Behind the keys and display of a bench dispenser's console lies a stiff carrier, for 1,000 instruments a year. It rests in a recess of the plastic hood, 154.4 x 98.8 mm, on a ledge round a 140 x 90 mm opening, whose corners are cut off by 13 mm each way. Positions are from the console's middle. The hood has 3.4 mm holes at (±70, ±42.5). A display with 58 x 72 mm glass, centred on (29, 0), has M3 holes at (7, ±41.5) and (51, ±41.5); its glass stands 7.5 mm above its board and must end just below the front face. A key board has M3 holes at (-14, ±36), (-37, ±13) and (-62, ±16). Ten keys, pressed with up to 5.5 N through 9.5 mm openings, lie at (-64, 0), (-49, 0), (-34, 0), (-19, 0), (-49, ±24), (-24, ±22) and (-34.5, ±39.5). A thin plastic laminate is glued over the whole front.

The laminate needs a flat front without screw heads, yet two boards and the hood must be fastened behind it. So I use 1.5 mm aluminium sheet with pressed-in hardware: four M3 studs for the hood and ten standoffs for the boards. 5052-H32 is soft enough to flow into their undercuts. The plate is flat, so laser cutting gives outline and holes in one go, without a tool.

At 153 x 98 mm it overlaps the hood's ledge by 6.5 mm at the ends and 4 mm along the sides. The studs sit in the corners.

The window is 58.5 x 72.5 mm, 0.25 mm larger than the glass on each side. Standoffs that hold the boards 8 mm behind the front face let the 7.5 mm high glass enter the window and stop 0.5 mm short of the laminate. The display's standoffs stand only 5.25 mm from the window's edge, about 0.75 mm less than is usual for their size. A window 1.5 mm shorter would give them that, but wouldn't let the 72 mm glass in. So I have them pressed in with a steel block filling the window, no thicker than the plate, which keeps the edge from bulging toward the glass. Both boards hang on the plate itself, so a key's 5.5 N goes through nearby standoffs into the plate, which rests on the hood's ledge.

CAD program (OpenSCAD, mm):

```openscad
// Console plate.

$fn = 96;

CONSOLE = [153, 98];
CORNER = 2.5;
PLATE = 1.5;
SCREEN_U = 29;
SCREEN = [56.5, 70.5];
KEYS = [[-49, 0], [-34, 0], [-64, 0], [-49, 24], [-49, -24], [-19, 0], [-24, 22], [-24, -22], [-34.5, 39.5], [-34.5, -39.5]];
KEY_HOLE = 9.5;
CONSOLE_STUDS = [for (u = [-70, 70], v = [-42.5, 42.5]) [u, v]];
STUD_HOLE = 3;
KEY_POSTS = [for (p = [[-14, 36], [-37, 13], [-62, 16]], s = [-1, 1]) [p[0], s * p[1]]];
DISPLAY_POSTS = [for (u = [-22, 22], v = [-41.5, 41.5]) [SCREEN_U + u, v]];  // pressed in with a block filling the window, to back its edge
CLINCH_HOLE = 4.2;

module holes(d, places) {
    for (p = places)
        translate(p) circle(d = d);
}

linear_extrude(height = PLATE)
difference() {
    offset(r = CORNER)
        square([CONSOLE[0] - 2 * CORNER, CONSOLE[1] - 2 * CORNER], center = true);
    translate([SCREEN_U, 0])
        square([SCREEN[0] + 2, SCREEN[1] + 2], center = true);
    holes(KEY_HOLE, KEYS);
    holes(STUD_HOLE, CONSOLE_STUDS);
    holes(CLINCH_HOLE, concat(KEY_POSTS, DISPLAY_POSTS));
}
```
